In a robot vacuum's dust bin the filters hang under the lid, so that nothing falls out when the bin is emptied. This part carries them; people take it off by hand every few weeks to clean them.

Datum: the middle of the hood's lower rim, z up, front toward −y. The hood measures 132.3 × 46.9 mm. On each short side, 5.3 mm behind the middle, it has a barb 8 mm wide whose flat top is at z 2 and which stands out 0.95 mm.

Below the rim come a foam seal, 1.5 mm thick, to be squeezed to 1 mm; a pleated filter, 132.3 × 46.9 × 8.9 mm; a sponge of 3 mm and a mesh of 0.5 mm, both 130 × 44.6 mm. Air rises through them. The bin's front wall is at y −25.5, the lid at z 13. An outlet seal on the hood's front reaches down to z −1.5 and must stay free. 50,000 a year.

Filters of two sizes call for a stepped box. Mesh and sponge lie on the floor, and the pleated filter on a 1.2 mm ledge above them, so the sponge does not carry it. The floor is a grid of twelve openings with 2.2 mm bars, about 4,700 mm² open.

The box is 136 × 50.6 mm with 1.6 mm walls and clears the bin's front by 0.2 mm. Its front wall stops at z −2.5, below the outlet seal.

A tab on each short side is cut free by two slots and hangs on the hood's barb by a window. The window's upper edge sits at z 2.05, which fixes the seal's squeeze. Each tab bends about 0.75 mm over 11 mm: 1.5 × 1.6 × 0.75/11² = 1.5% strain, which ABS stands for repeated use. The tips flare outward for the fingers.

The mould parts along the low front and the slots; two slides form windows and flares.

CAD program (build123d, mm):

```python
"""Filter tray. Carries mesh, sponge and HEPA filter; it clips onto the hood, and so rises with the lid.

The origin is the robot's: the middle of the hood's lower rim lies at (0, 94.7, 52).
"""

from build123d import *

SIDES = (1, -1)  # left, right
DRAFT = 0.6
TRAY, TRAY_Z, TRAY_TOP, FILTER_Z = (-68, 68, 69.4, 120), 37, 57, (38.6, 39.1, 42.1, 51)
TAB_Y = 100
TAB_W = 14
TAB_Z = (43, 54, 62)


def rect(x0, x1, y0, y1, r=0):
    with BuildSketch() as sketch:
        with Locations(((x0 + x1) / 2, (y0 + y1) / 2)):
            if r:
                RectangleRounded(abs(x1 - x0), abs(y1 - y0), r)
            else:
                Rectangle(abs(x1 - x0), abs(y1 - y0))
    return sketch.sketch


def patch(size, at=(0, 0), r=0, grow=0):
    """A rectangle by its size and its middle."""
    return grown((at[0] - size[0] / 2, at[0] + size[0] / 2, at[1] - size[1] / 2, at[1] + size[1] / 2), grow, r)


def grown(box, by, r=0):
    return rect(box[0] - by, box[1] + by, box[2] - by, box[3] + by, r)


def polygon(points, r=0):
    area = sum(a[0] * b[1] - b[0] * a[1] for a, b in zip(points, [*points[1:], points[0]]))
    with BuildSketch() as sketch:
        Polygon(*(points if area > 0 else points[::-1]), align=None)
        if r:
            fillet(sketch.vertices(), r)
    return sketch.sketch


def both(sketch):
    """A sketch and its mirror image on the robot's other side."""
    return [*sketch.faces(), *sketch.mirror(Plane.YZ).faces()]


ACROSS = Plane.YZ
ALONG = Plane.XZ


def drafted(sketch, z0, z1, angle=DRAFT, on=Plane.XY):
    """The sketch at height z0, extruded to z1 and narrowing by the draft angle on its way."""
    solids = []
    for face in [f for s in (sketch if isinstance(sketch, list) else [sketch]) for f in s.faces()]:
        solid = Solid.extrude(Pos(0, 0, z0) * face, (0, 0, z1 - z0))
        if angle:
            walls = [f for f in solid.faces() if abs(f.normal_at().Z) < 0.5]
            solid = solid.draft(walls, Plane((0, 0, z0), z_dir=(0, 0, z1 - z0)), angle)
        solids.append(on.location * solid)
    return solids


def boss(sketch, z0, z1, angle=DRAFT, on=Plane.XY):
    add(drafted(sketch, z0, z1, angle, on))


def pocket(sketch, z0, z1, angle=DRAFT, on=Plane.XY):
    add(drafted(sketch, z0, z1, angle, on), mode=Mode.SUBTRACT)


def pad(sketch, z0, z1, on=Plane.XY):
    boss(sketch, z0, z1, 0, on)


def pierce(sketch, z0, z1, on=Plane.XY):
    pocket(sketch, z0, z1, 0, on)


def tray_windows():
    window = rect(TAB_Y - TAB_W / 2 + 2.7, TAB_Y + TAB_W / 2 - 2.7, FILTER_Z[3] + 0.5, TAB_Z[1] + 0.05)
    return [drafted(window, s * (TRAY[1] - 2.5), s * 120, 0, ACROSS) for s in SIDES]


def tab_slots():
    return drafted([f for s in SIDES for f in both(patch((3.6, 1.6), (TRAY[1] - 0.8, TAB_Y + s * (TAB_W / 2 + 0.8))))], TRAY_TOP, TAB_Z[0], 0.5)


(x0, x1, y0, y1), top = TRAY, TAB_Z[2]
with BuildPart() as tray:
    boss(rect(*TRAY), TRAY_TOP, TRAY_Z, 0.5)
    pocket(grown(TRAY, -1.6), TRAY_TOP, FILTER_Z[2], 0.5)
    pocket(grown(TRAY, -2.9), FILTER_Z[2], FILTER_Z[0], 0.5)
    pocket(rect(x0 + 1.62, x1 - 1.62, y0 - 2, y0 + 4), TRAY_TOP, FILTER_Z[3] - 1.5, 0.5)
    with BuildSketch(mode=Mode.PRIVATE) as grid:
        with Locations((0, (y0 + y1) / 2)), GridLocations(21.6, 22.6, 6, 2):
            RectangleRounded(19.4, 20.4, 1.5)
    pierce(grid.sketch, TRAY_Z, FILTER_Z[0])
    tab = polygon([(x1 - 1.6, TRAY_TOP), (x1, TRAY_TOP), (x1 + 2.6, top - 0.6), (x1 + 2.6, top), (x1 + 1.2, top)])
    pad(both(tab), -TAB_Y - TAB_W / 2, -TAB_Y + TAB_W / 2, ALONG)
    add(tab_slots() + [solid for window in tray_windows() for solid in window], mode=Mode.SUBTRACT)

result = tray.part
```
